- Where a drone's arm folds, the wires leave the fixed half through a round mouth. This piece holds them off its metal rim and keeps rain out of the hub.
- The mouth is 40 mm across and 12 mm deep, measured back from the joint's face. Behind it the bore widens to 52.
- Datum: the mouth's axis; y sideways, z up.
- Four supply wires, 7 mm across, pass at y ±7, z ±5. Two signal wires, 4 mm across, pass at y ±4, z 13.
- The arm swings 131° by hand, and the wires flex just outside.
- Nothing may stand proud of the joint's face.
- -10 to 40 °C, rain and sun; 400 a year.

Six wires need a soft edge and a seal in the same place. A disc of EPDM does both, and the rubber stands weather and cold. It is a flat shape, so it is laser-cut from 4 mm sheet and needs no mould.

The disc is 40.6 mm across in a 40 mm mouth. The 0.6 mm of squeeze seals the rim and holds the disc while its glue sets. At 4 mm it takes a third of the mouth's depth. Set at the inner end, it leaves 8 mm to the joint's face, so the wires can start to bend before they reach the other half.

Each hole has its wire's own diameter. The least web between holes is 3 mm, and the outermost holes keep 4.7 mm to the edge. There are no slits, which would let water in, so the wires are threaded through before their ends are fitted.

The model, in build123d:

```python
"""Harness bung. Its x and y are the brief's y and z; z runs toward the joint's face, from the mouth's inner end at z = 0."""

from build123d import *

CORNERS = ((-1, -1), (1, -1), (1, 1), (-1, 1))
SUPPLY_D = 7
SIGNAL_D = 4
LANE, SIGNAL_LANE = (7, 5), (4, 13)  # where they lie: the four supply wires round the mouth's axis, the two signal wires above
FOLD_BORE = 40
BUNG_T, BUNG_OVER = 4, 0.6  # in the mouth; it holds the wires off the rim and keeps rain out of the hub


def round_holes(d, points):
    """Holes in the current sketch."""
    with Locations(*points):
        Circle(d / 2, mode=Mode.SUBTRACT)


with BuildPart() as bung:
    with BuildSketch():
        Circle((FOLD_BORE + BUNG_OVER) / 2)
        round_holes(SUPPLY_D, [(sx * LANE[0], sy * LANE[1]) for sx, sy in CORNERS])
        round_holes(SIGNAL_D, [(side * SIGNAL_LANE[0], SIGNAL_LANE[1]) for side in (-1, 1)])
    extrude(amount=BUNG_T)

result = bung.part
```
